A servo motor's rear housing carries bearing, brake and encoder; 4,000 are made a year. From its joint with the frame (122 mm bore, 130 mm square), with angles anticlockwise from horizontal seen from behind, the 47 mm bearing lies from 10.5 to 24.5 mm and slides on a 2.2 mm wave washer behind it; a ring-shaped brake, 110 mm outside and 56 mm inside, lies round it from 9 to 26 mm, with M4 screws from behind on a 64 mm circle at 30, 150 and 260°; its 112 mm plates lie in front of it and reach 3.9 mm into the frame. At 32 mm the encoder needs a 78 mm pilot bore 3 mm deep, M3 threads on an 85 mm circle at 90, 210 and 330° and a 3 mm dowel 43 mm below the axis, and its cover four M4 threads on a 108 mm circle, every 90° from 45°, outside its gasket; M5 bolts pass on a 135 mm circle at 30, 120, 210 and 300°, with a 6 mm dowel at 150°. The encoder's 16 mm drive passes through; loads are 176 N from the bearing and 12.6 N m from the brake, amid coolant.

Bearing and brake overlap along the axis, so the bearing sits in a boss that also pilots the brake. The boss is 55.85 mm outside and 47.02 mm inside, which leaves 4.4 mm of wall; 176 N is little for that. A lip with a 39 mm hole backs the wave washer and lets the encoder's drive through.

A shape with a boss, pockets and a thin skirt suits die-casting in A380 at this volume. The outside has 1° of draft. Pockets cored into the corner lugs keep the metal from becoming thick there, and the lug with the dowel keeps a post round its hole.

The frame's register and the bearing seat are turned in one chucking, because together they set the rotor in the stator. The register has a groove for an O-ring against coolant. The cover's M4 threads run through the end wall into the brake's room, outside the cover's gasket, so their screws must go in with thread sealant to keep coolant out. The brake's seat at 26 mm leaves a 6 mm end wall, thinned to 2.9 mm under the encoder's pilot, where the brake's screw heads lie.

The part in FreeCAD (millimetres):

```python
"""Rear housing. z = 0 is the joint with the frame; z runs toward the rear and y upward.

A name that ends in _AT is a distance behind the motor's mounting face, which lies 128 in front of the joint.
"""

import FreeCAD as App
import Part
from FreeCAD import Vector
import math

STOCK = 0.8  # on the die castings' machined faces
DRAFT = 1.5
CORE_DRAFT = 2
LEAD_IN = 0.5
PILOT_PLAY = 0.04  # off the diameter of the registers
SEAT_PLAY = 0.02  # H7, round outer rings that slide or are bonded
DOWEL_LEAD = 0.3
CLEAR = {3: 3.4, 4: 4.5, 5: 5.5}  # clearance holes
FAR = 100  # a radius outside the motor
FLANGE = 130
BOLT, BOLT_CIRCLE = 5, 135
BOLT_ANGLES = (30, 120, 210, 300)
FRAME_DOWEL, FRAME_DOWEL_ANGLE, DOWEL_HOLE_L = (6, 14), 150, 8  # ISO 2338, half in a bracket and half in the frame
FRAME_AT, FRAME_L = 15, 113
LUG, RELIEF_R, LUG_R = 43, 10, 2  # the reliefs clear by 1 the heads of the M8 screws that hold the motor by its front flange
FLANK_FLAT, FLANK_FALL = 28, 1
REGISTER_L = 5.5
O_RING_DEPTH = 1.2
O_RING_GROOVE = 2.1
O_RING_LAND = 1.5
STATOR_D = 122
REAR_AT, REAR_L, REAR_EDGE_R, SEAM = FRAME_AT + FRAME_L, 32, 1.5, 0.5
RIM_L, RIM_STEP = 2.5, 0.4  # a narrow rim runs round the housing at the seam
REAR_WALL, REAR_ROOM_D, REAR_BOSS_D, REAR_HOLE = 6, 116, 56, 39
LUG_POCKET, LUG_POCKET_L = [(62, 16, 1.5), (62, 40, 2), (48.5, 40, 1.5)], 28  # cored in each lug but the dowel's
DOWEL_LUG_POCKET, DOWEL_LUG_CORE = [(-62.5, 13.5, 2), (-54.5, 28.5, 2), (-62.5, 28.5, 2)], ((-51.8, 38), 4.6)  # on either side of the dowel
REAR_BEARING, REAR_BEARING_AT = (20, 47, 14), 138.5  # 6204
REAR_WAVE = (46.6, 39.2, 0.6, 2.2)  # outside, inside, sheet, working height
BRAKE_D = 110
BRAKE_PLAY = 0.15
BRAKE_SCREW = 4
BRAKE_FIX_CIRCLE = 64
BRAKE_FIX_ANGLES = (30, 150, 260)  # uneven, so that the brake fits only one way round
PILOT_D = 78
PILOT_H = 3
BASE_DOWEL, BASE_DOWEL_PLACE = (3, 10), (0, -43)  # ISO 2338; first the dowel enters, then the pilot, then the coupling
BASE_SCREW, BASE_SCREW_CIRCLE, BASE_SCREW_ANGLES = 3, 85, (90, 210, 330)
COVER_DRAFT = 1
EAR_CIRCLE = 108
EAR_SCREW = 4


def slope(degrees):
    return math.tan(math.radians(degrees))


def polar(r, degrees):
    return r * math.cos(math.radians(degrees)), r * math.sin(math.radians(degrees))


def on_circle(d, angles):
    return [polar(d / 2, a) for a in angles]


def turned(point, degrees):
    c, s = polar(1, degrees)
    return (point[0] * c - point[1] * s, point[0] * s + point[1] * c, *point[2:])


def rounded(corners, radii, inset=0.0):
    """A closed wire through the corners, rounded where the radius is not 0. An inset needs a convex wire, rounded at every corner."""
    count = len(corners)
    spans = []
    for i, (corner, radius) in enumerate(zip(corners, radii)):
        if not radius:
            spans.append([corner])
            continue
        back = (corners[i - 1] - corner).normalize()
        ahead = (corners[(i + 1) % count] - corner).normalize()
        half = back.getAngle(ahead) / 2
        inward = (back + ahead).normalize()
        centre = corner + inward * (radius / math.sin(half))
        reach = radius / math.tan(half)
        arc = [corner + back * reach, centre - inward * radius, corner + ahead * reach]
        spans.append([centre + (p - centre) * ((radius - inset) / radius) for p in arc])
    edges = []
    for i, span in enumerate(spans):
        if len(span) == 3:
            edges.append(Part.Arc(*span).toShape())
        edges.append(Part.LineSegment(span[-1], spans[(i + 1) % count][0]).toShape())
    return Part.Wire(edges)


def corner_radii(points):
    return [p[2] if len(p) == 3 else 0 for p in points]


def outline(points, z=0.0, inset=0.0):
    """A wire at height z through the corners (x, y) or (x, y, radius)."""
    return rounded([Vector(p[0], p[1], z) for p in points], corner_radii(points), inset)


def section(points):
    """Half a section (r, z), revolved about z."""
    wire = rounded([Vector(p[0], 0, p[1]) for p in points], corner_radii(points))
    return Part.Face(wire).revolve(Vector(0, 0, 0), Vector(0, 0, 1), 360)


def within(profile):
    """All between a profile and the axis."""
    return section([(0, profile[0][1]), *profile, (0, profile[-1][1])])


def seat(d, mouth, floor, lead=LEAD_IN):
    """The profile of a bore with its lead-in."""
    return [(d / 2 + lead, mouth), (d / 2, mouth + math.copysign(lead, floor - mouth)), (d / 2, floor)]


def cored(d, mouth, floor, corner=1):
    """The profile of a cast hole."""
    return [(d / 2, mouth), (d / 2 - abs(floor - mouth) * slope(CORE_DRAFT), floor, corner)]


def register(d, face, way):
    """The profile of a bracket's register from its joint face on, with the O-ring's groove."""
    r, root = (d - PILOT_PLAY) / 2, d / 2 - O_RING_DEPTH
    steps = [(r, 0), (r, O_RING_LAND), (root, O_RING_LAND), (root, O_RING_LAND + O_RING_GROOVE), (r, O_RING_LAND + O_RING_GROOVE),
             (r, REGISTER_L - 2 * LEAD_IN), (r - LEAD_IN, REGISTER_L)]
    return [(x, face + way * z) for x, z in steps]


def blind_hole(d, depth):
    """A drilled hole down from z = 0, with its lead-in and the drill's point."""
    return section([(0, 0), *seat(d, 0, -depth, DOWEL_LEAD), (0, -depth - d / 2 * slope(20))])


def body_outline(z=0.0, inset=0.0):
    """The outline that frame and brackets share: flat sides and relieved corners."""
    half, lug = FLANGE / 2 - inset, LUG - inset
    quarter = [(half, FLANK_FLAT), (half - FLANK_FALL, lug, LUG_R), (lug, lug, RELIEF_R + inset), (lug, half, LUG_R)]
    upper = quarter + [(-x, *rest) for x, *rest in quarter[::-1]]
    return outline(upper + [(x, -y, *rest) for x, y, *rest in upper[::-1]], z)


def in_each_lug(points):
    """Points of one lug, repeated in all eight."""
    mirrored = [(x, -y, *rest) for x, y, *rest in points[::-1]]
    return [[turned(p, a) for p in side] for a in range(0, 360, 90) for side in (points, mirrored)]


def lug_core(points):
    """The drafted core of a lug's pocket."""
    return Part.makeLoft([outline(points, -STOCK), outline(points, LUG_POCKET_L - STOCK, LUG_POCKET_L * slope(DRAFT))], True, True)


DOWEL_PLACE = polar(BOLT_CIRCLE / 2, FRAME_DOWEL_ANGLE)
REAR_FLOOR = REAR_L - REAR_WALL
REAR_BOSS_END = REAR_BEARING_AT - REAR_AT - LEAD_IN
REAR_SEAT = seat(REAR_BEARING[1] + SEAT_PLAY, REAR_BOSS_END, REAR_BEARING_AT - REAR_AT + REAR_BEARING[2] + REAR_WAVE[3])
REAR_REGISTER = register(STATOR_D, 0, -1)
PILOT_SEAT = seat(PILOT_D, REAR_L, REAR_L - PILOT_H - 0.1, 0.3)
BOLT_HOLES = on_circle(BOLT_CIRCLE, BOLT_ANGLES)
BRAKE_FIXINGS = on_circle(BRAKE_FIX_CIRCLE, BRAKE_FIX_ANGLES)
BASE_SCREWS = on_circle(BASE_SCREW_CIRCLE, BASE_SCREW_ANGLES)
EARS = on_circle(EAR_CIRCLE, range(45, 360, 90))


def rear_casting():
    rim, boss, floor, back = -REGISTER_L - STOCK, REAR_BOSS_END - STOCK, REAR_FLOOR - STOCK / 2, REAR_L + STOCK / 2
    casting = Part.makeLoft([body_outline(-STOCK, SEAM + STOCK), body_outline(SEAM), body_outline(RIM_L, (RIM_L - SEAM) * slope(COVER_DRAFT)),
                             body_outline(RIM_L + RIM_STEP, RIM_STEP), body_outline(back, RIM_STEP + (back - RIM_L) * slope(COVER_DRAFT))], True, True)
    top = max(casting.Faces, key=lambda f: f.CenterOfMass.z)
    casting = casting.makeFillet(REAR_EDGE_R, top.Edges)
    casting = casting.fuse(within([(STATOR_D / 2 + STOCK / 2, rim), (STATOR_D / 2 + STOCK, -STOCK)])).removeSplitter()
    casting = casting.cut(section([(0, rim), (REAR_ROOM_D / 2, rim), (REAR_ROOM_D / 2 - (floor - rim) * slope(DRAFT), floor, 0.8),
                                   (REAR_BOSS_D / 2 + STOCK, floor, 0.8), (REAR_BOSS_D / 2 + STOCK / 4, boss), (0, boss)]))
    casting = casting.cut(within(cored(REAR_BEARING[1] - STOCK, boss, REAR_SEAT[-1][1] - STOCK)))
    casting = casting.cut(within(cored(PILOT_D - 2 * STOCK, back, REAR_L - PILOT_H + STOCK / 2, 0.5)))
    for pocket in in_each_lug(LUG_POCKET):
        if math.dist(pocket[1][:2], DOWEL_PLACE) > 2 * FRAME_DOWEL[0]:
            casting = casting.cut(lug_core(pocket))
    casting = casting.cut(lug_core(DOWEL_LUG_POCKET))  # the lug that holds the dowel
    for place, d, depth in ((DOWEL_PLACE, FRAME_DOWEL[0] - STOCK / 2, LUG_POCKET_L), (*DOWEL_LUG_CORE, REAR_FLOOR - 1)):
        casting = casting.cut(Part.makeCone(d / 2, d / 2 - depth * slope(DRAFT), depth, Vector(*place, -STOCK)))
    return casting


inner = REAR_ROOM_D / 2 - 2
housing = rear_casting()
housing = housing.cut(section([(FAR, 0), *REAR_REGISTER, (inner, -REGISTER_L), (inner, REAR_BOSS_END), (0, REAR_BOSS_END), (0, -FAR), (FAR, -FAR)]))
housing = housing.cut(section([((REAR_BOSS_D - BRAKE_PLAY) / 2, 0), (BRAKE_D / 2 + LEAD_IN, 0), (BRAKE_D / 2 + LEAD_IN, REAR_FLOOR),
                               ((REAR_BOSS_D - BRAKE_PLAY) / 2, REAR_FLOOR)]))  # pilot and seat of the brake
housing = housing.cut(within([*REAR_SEAT, (REAR_HOLE / 2, REAR_SEAT[-1][1]), (REAR_HOLE / 2, PILOT_SEAT[-1][1]), *PILOT_SEAT[::-1], (FAR, REAR_L), (FAR, FAR)]))
for places, d in ((BRAKE_FIXINGS, CLEAR[BRAKE_SCREW]), (BASE_SCREWS, BASE_SCREW), (EARS, EAR_SCREW), (BOLT_HOLES, CLEAR[BOLT]), ([BASE_DOWEL_PLACE], BASE_DOWEL[0])):
    for place in places:
        housing = housing.cut(Part.makeCylinder(d / 2, REAR_WALL + 2, Vector(*place, REAR_L), Vector(0, 0, -1)))
dowel_hole = blind_hole(FRAME_DOWEL[0], DOWEL_HOLE_L)
dowel_hole.Placement = App.Placement(Vector(*DOWEL_PLACE, 0), App.Rotation(Vector(1, 0, 0), 180))
housing = housing.cut(dowel_hole)

result = housing.removeSplitter()
Part.show(result)
```
